Needed: the adjusting needle of an exhaust throttle, which sets the speed of a small air cylinder. Heights are from the edge of its seat.
- Seat: a 2.0 mm reamed hole, open downward.
- Above it a 3.0 bore up to 5.0, with a 1 mm cross hole centred at 0.85 that takes the air away.
- Then an M4 x 0.35 thread from 5.65 to 10.9, closed at the top by a rim with a 3.5 hole, which is rolled in once the needle is in place.
- Eight turns from shut to fully open; the rim must stop the needle there.
- Each turn should open about 0.1 mm² at first.
- O-ring 1.8 x 0.7 seals the bore against 1.33 MPa.
- Turned with a 0.4 x 2.5 screwdriver through the rim.
- 100,000 a year.

The opening per turn fixes the taper. With 0.35 mm of lift, a half angle of 3° opens π x 2 x 0.35 x tan 3° = 0.115 mm². The tip reaches 2.5 mm into the seat, so eight turns, 2.8 mm, clear it fully.

The whole needle is turned and threaded from C360 bar in one chucking, which keeps taper and thread in line. It is then slotted and nickel plated.

A 2.94 shank guides it in the bore. The O-ring groove is 1.9 diameter and 0.9 wide, starts 1.4 above the seat edge and squeezes the cord by 21%. The thread band runs from 6.2 to 8.1; its upper shoulder meets the rim after exactly 2.8 mm. Above it a 3.3 head passes through the 3.5 hole and carries a slot 0.5 wide and 0.7 deep.

The part in OpenSCAD (millimetres):

```openscad
// Needle, as it stands when shut: the edge of its seat is at z = 6.2, and the crown is the rim that stops it.

$fn = 96;

LEAD = 0.3;  // lead-in chamfer
EDGE = 0.15;  // broken edge of small turned pieces
CROWN_HOLE = 3.5;
CROWN_STOP = 17.1;
ORIFICE_D = 2;  // the needle's seat, reamed
ORIFICE_Z = 6.2;
NEEDLE_BORE = 3;
NEEDLE_THREAD = 4;
NEEDLE_PITCH = 0.35;
NEEDLE_TRAVEL = 8 * NEEDLE_PITCH;
NEEDLE_TAPER = 3;  // half angle
NEEDLE_REACH = 2.5;  // how far the tip stands in the seat
NEEDLE_D = NEEDLE_BORE - 0.06;
NEEDLE_D_AT = 7.2;
NEEDLE_GROOVE_D = 1.9;
NEEDLE_GROOVE_W = 0.9;
NEEDLE_GROOVE_AT = 7.6;
NEEDLE_THREAD_AT = 12.4;
NEEDLE_SHOULDER = CROWN_STOP - NEEDLE_TRAVEL;  // meets the crown when the needle is open
NEEDLE_HEAD_D = 3.3;
NEEDLE_TOP = 15.3;
SLOT_W = 0.5;  // for a 0.4 x 2.5 screwdriver
SLOT_DEPTH = 0.7;
NEEDLE_TIP = ORIFICE_Z - NEEDLE_REACH;

// Turns a half section, given as [diameter, z], about Z.
module revolved(section) {
    rotate_extrude()
        polygon([for (p = section) [p[0] / 2, p[1]]]);
}

// All that lies between a contour and the axis.
module turned(contour) {
    revolved(concat([[0, contour[0][1]]], contour, [[0, contour[len(contour) - 1][1]]]));
}

// A ring groove from z upward.
module groove(floor_d, rim_d, z, width) {
    revolved([[floor_d, z], [rim_d, z], [rim_d, z + width], [floor_d, z + width]]);
}

NEEDLE_FLANK = (NEEDLE_THREAD - NEEDLE_HEAD_D) / 2;
NEEDLE_CONE = [for (z = [NEEDLE_TIP + LEAD, NEEDLE_D_AT])
    [ORIFICE_D + 2 * (z - ORIFICE_Z) * tan(NEEDLE_TAPER), z]];
NEEDLE_POINT = [
    [NEEDLE_CONE[0][0] - 2 * LEAD, NEEDLE_TIP],
    NEEDLE_CONE[0],
    NEEDLE_CONE[1],
    [NEEDLE_D - 2 * EDGE, NEEDLE_D_AT],
    [NEEDLE_D, NEEDLE_D_AT + EDGE],
    [NEEDLE_D, NEEDLE_THREAD_AT],
    [NEEDLE_HEAD_D, NEEDLE_THREAD_AT],
    [NEEDLE_THREAD, NEEDLE_THREAD_AT + NEEDLE_FLANK]
];
NEEDLE_HEAD = [
    [NEEDLE_THREAD, NEEDLE_SHOULDER - (NEEDLE_THREAD - CROWN_HOLE) / 2],
    [NEEDLE_HEAD_D, NEEDLE_SHOULDER + (CROWN_HOLE - NEEDLE_HEAD_D) / 2],
    [NEEDLE_HEAD_D, NEEDLE_TOP - EDGE],
    [NEEDLE_HEAD_D - 2 * EDGE, NEEDLE_TOP]
];

module needle() {
    difference() {
        turned(concat(NEEDLE_POINT, NEEDLE_HEAD));
        groove(NEEDLE_GROOVE_D, NEEDLE_THREAD, NEEDLE_GROOVE_AT, NEEDLE_GROOVE_W);
        translate([0, 0, NEEDLE_TOP])
            cube([NEEDLE_THREAD, SLOT_W, 2 * SLOT_DEPTH], center = true);
    }
}

needle();
```
